This part carries a 5.5 kg breaker and the frame of its drive inside a steel box. The datum is the centre of the breaker's back; mm.

- Breaker: four M5 screws from the front at ±90 across, ±22.5 up.
- Drive frame: four M5 screws from the front at ±70 across, 162.5 up and 133.5 down.
- Box top: inner face 192.5 up. M6 screws come down through it at ±82 across, 29 in front of the datum. A reinforcing plate under the top begins 53 in front.
- Back wall: 13 behind the datum, M6 studs at ±82 across, 174.5 down.
- An earth bar lies on the back wall and runs across behind the breaker and drive frame, its face 8 behind the datum, from 120 to 150 down.
- Two insulating posts, 40 across corners, pass through 66 left and 44 right, 90 down.
- A turning shaft, 13.4 across corners, passes through 108.5 up.
- A guard stands 107 to the left.
- Breaker and drive push against each other sideways with up to 540 N.
- 1,000 a year.

Breaker and drive load each other, so both are screwed to one sheet and the 540 N stays within it; the box sees little more than the weight. The sheet is 2 mm galvanised steel, 206 mm wide, laser cut and bent, with no further finish needed indoors.

The top bends forward into a flange that reaches 43 mm in front of the breaker's back, 10 mm short of the reinforcing plate. The foot steps back to the wall. That step is only 11 mm, too short to fold comfortably as two right angles, so it slopes at 45 degrees.

Every screw comes from the front or from above, where no spanner can get behind. The plate therefore has clinch nuts: eight M5 and two M6. The foot has 7 mm holes for the studs.

Holes of 44 mm clear the posts by 2 mm all round, and a 20 mm hole clears the shaft by 3.3 mm.

The part in OpenSCAD (millimetres):

```openscad
// Breaker plate. x runs to the right, y back and z up; the datum, the centre of the breaker's back, lies at [416, 237, 22.5].

$fn = 96;

DEPTH = 252;
BODY_T = 2;
CHASSIS = 2;
TOP = 217;
WALL_Y = DEPTH - BODY_T;
CEILING = TOP - BODY_T;
BREAKER_X = 416;  // the breaker and the shaft share this centre line
POLE = 45;
PHASES = [for (k = [0:2]) (1.5 - k) * POLE];
NEUTRAL = -1.5 * POLE;
BREAKER_Z = PHASES[1];
PAD_H = 37;
FIXINGS = [180, 45];
BREAKER_SCREWS = [for (u = [-1, 1], v = [-1, 1]) [BREAKER_X + u * FIXINGS[0] / 2, BREAKER_Z + v * FIXINGS[1] / 2]];
POST_H = 40;
CARRIER = [260, 40, 10];
NEUTRAL_POSTS = [for (x = [350, 460]) [x, NEUTRAL]];  // they brace the neutral against a short circuit
BAR_Y = WALL_Y - POST_H - CARRIER[2];  // rear face of the bars
PLATE_Y = BAR_Y + PAD_H;  // back of the breaker
FRAME_W = 206;
BRIDGE_LEGS = [-96, 170];
BRIDGE_FOOT = 15;
BRIDGE_SCREWS = [for (u = [-70, 70], z = [BRIDGE_LEGS[0] - BRIDGE_FOOT, BRIDGE_LEGS[1] + BRIDGE_FOOT]) [BREAKER_X + u, z]];
FOOT_Z = -152;
FOOT_BEND = -137;
TOP_SCREWS = [[BREAKER_X - 82, 208], [BREAKER_X + 82, 208]];
SHAFT_X = BREAKER_X;
SHAFT_Z = 131;
CLINCH_M5 = 6.4;
CLINCH_M6 = 8.7;

// Rotations that turn the z axis along a direction
UP = [0, 0, 0];
REAR = [-90, 0, 0];

function unit(v) = v / norm(v);
function left(v) = [-v[1], v[0]];
function at_y(y, points) = [for (p = points) [p[0], y, p[1]]];
function at_z(z, points) = [for (p = points) [p[0], p[1], z]];

// Points of a bend at p, from direction a to b: middle radius r, shifted s to the left.
function bend(p, a, b, r, s, steps = 24) =
    let (
        turn = atan2(a[0] * b[1] - a[1] * b[0], a * b),
        way = sign(turn),
        centre = p + unit(b - a) * r / cos(turn / 2),
        heading = atan2(a[1], a[0])
    )
    [for (k = [0:steps])
        let (h = heading + turn * k / steps)
        centre - (way * r - s) * [-sin(h), cos(h)]];

// One side of the sheet, s to the left of its middle line.
function side(middle, r, s) =
    let (
        n = len(middle),
        dirs = [for (i = [0:n - 2]) unit(middle[i + 1] - middle[i])]
    )
    concat(
        [middle[0] + s * left(dirs[0])],
        [for (i = [1:n - 2]) each bend(middle[i], dirs[i - 1], dirs[i], r, s)],
        [middle[n - 1] + s * left(dirs[n - 2])]
    );

// Sheet folded along its middle line in the YZ plane, from start to end along x; the inside radius is t.
module bent(middle, t, start, end) {
    one = side(middle, 1.5 * t, t / 2);
    other = side(middle, 1.5 * t, -t / 2);
    translate([start, 0, 0])
        rotate([90, 0, 90])
            linear_extrude(end - start)
                polygon(concat(one, [for (i = [len(other) - 1:-1:0]) other[i]]));
}

// Cutters for holes, to both sides of each point.
module holes(points, d, way = UP, reach = 12) {
    for (p = points)
        translate(p)
            rotate(way)
                cylinder(d = d, h = 2 * reach, center = true);
}

// A frame that hangs from the top wall and stands on the back wall, its face at y.
module upright(y, x, width, screws, slant = 0) {
    m = y + CHASSIS / 2;
    top = CEILING - CHASSIS / 2;
    foot = WALL_Y - CHASSIS / 2;
    difference() {
        bent([[screws[0][1] - 14, top], [m, top], [m, FOOT_BEND + slant], [foot, FOOT_BEND], [foot, FOOT_Z - 10]],
             CHASSIS, x - width / 2, x + width / 2);
        holes(at_z(top, screws), CLINCH_M6);
        holes([for (s = screws) [s[0], foot, FOOT_Z]], 7, REAR);
    }
}

difference() {
    upright(PLATE_Y, BREAKER_X, FRAME_W, TOP_SCREWS, WALL_Y - CHASSIS - PLATE_Y);  // its foot is set back at 45 degrees
    holes(at_y(PLATE_Y, concat(BREAKER_SCREWS, BRIDGE_SCREWS)), CLINCH_M5, REAR);
    holes(at_y(PLATE_Y, NEUTRAL_POSTS), 44, REAR);
    holes([[SHAFT_X, PLATE_Y, SHAFT_Z]], 20, REAR);
}
```
